This axle carries one free-running front wheel of a street vehicle. All distances are from the wheel's middle plane, along the axle.

- Upright: from 75 to 45 mm inboard, aluminium, with a 28 mm bore.
- Wheel bearing: double-row, 25 mm bore, inner ring from 9 mm inboard to 28 mm outboard.
- A loose spacer with a 28.1 mm bore fills the space between upright and bearing.
- A 3 mm washer and an M20 x 1.5 lock nut, 24 mm high, press on the ring's outer face.

There is room out to 60 mm outboard and to 90 mm inboard. The wheel carries 1.2 kN at rest and 3.6 kN in a pothole. A side knock adds 1.2 kN at the road, 247 mm below the axle. Spray gets to the inboard end. Build rate: 200 a year.

The side knock governs: 1.2 kN x 247 mm is 296 N m, and the wheel's own load adds to it. At the upright's face the sum is 350 N m, or 162 MPa in a 28 mm shank. Where the 25 mm bearing seat begins it is about 308 N m and 200 MPa. 42CrMo4 carries that with a wide margin.

It is a plain turned part whose steps fall from one end to the other, so everything slides on from outboard. A 36 mm head, 6 mm thick, bears on the upright's inner face. The shank is 0.03 mm larger than its bore and is pressed in from inboard. The nut then clamps head, upright, spacer and bearing ring into one stack.

The shank runs on under the spacer and tapers to the seat over 4 mm, which avoids a sharp step close to the highest stress. A relief groove of 17.7 mm lets the thread run out under the washer. The thread ends 58 mm outboard, 3 mm beyond the nut.

CAD program (CadQuery, mm):

```python
"""Stub axle."""

import cadquery as cq

WHEEL_BEARING = (25, 38, 52, 37)
KINGPIN = -60
UPRIGHT_T = 30
UPRIGHT_IN = KINGPIN - UPRIGHT_T / 2
STUB_D, SEAT_D, AXLE_THREAD, NUT_FACE, STUB_END, COLLAR_D = 28, 25, 20, 28, 58, 36
BEARING_IN = NUT_FACE - WHEEL_BEARING[3]


def stub_profile(stock=0):
    """From the threaded end to the head, with stock for grinding; the shank is 0.03 tight in the upright."""
    tip, seat, shank, head, step = AXLE_THREAD / 2, SEAT_D / 2 + stock, STUB_D / 2 + 0.015 + stock, COLLAR_D / 2, NUT_FACE - 0.5
    relief = (AXLE_THREAD - 2.3) / 2
    return [(tip - 1.5, STUB_END), (tip, STUB_END - 1.5),
            (tip, step + 3), (relief, step + 3), (relief, step),  # thread relief
            (seat - 0.5, step), (seat, step - 0.5), (seat, BEARING_IN - 1),
            (shank, BEARING_IN - 5), (shank, UPRIGHT_IN), (head, UPRIGHT_IN), (head, UPRIGHT_IN - 6)]


result = (
    cq.Workplane("XZ")
    .polyline([(0, STUB_END), *stub_profile(), (0, UPRIGHT_IN - 6)])
    .close()
    .revolve(360, (0, 0, 0), (0, 1, 0))
)
```
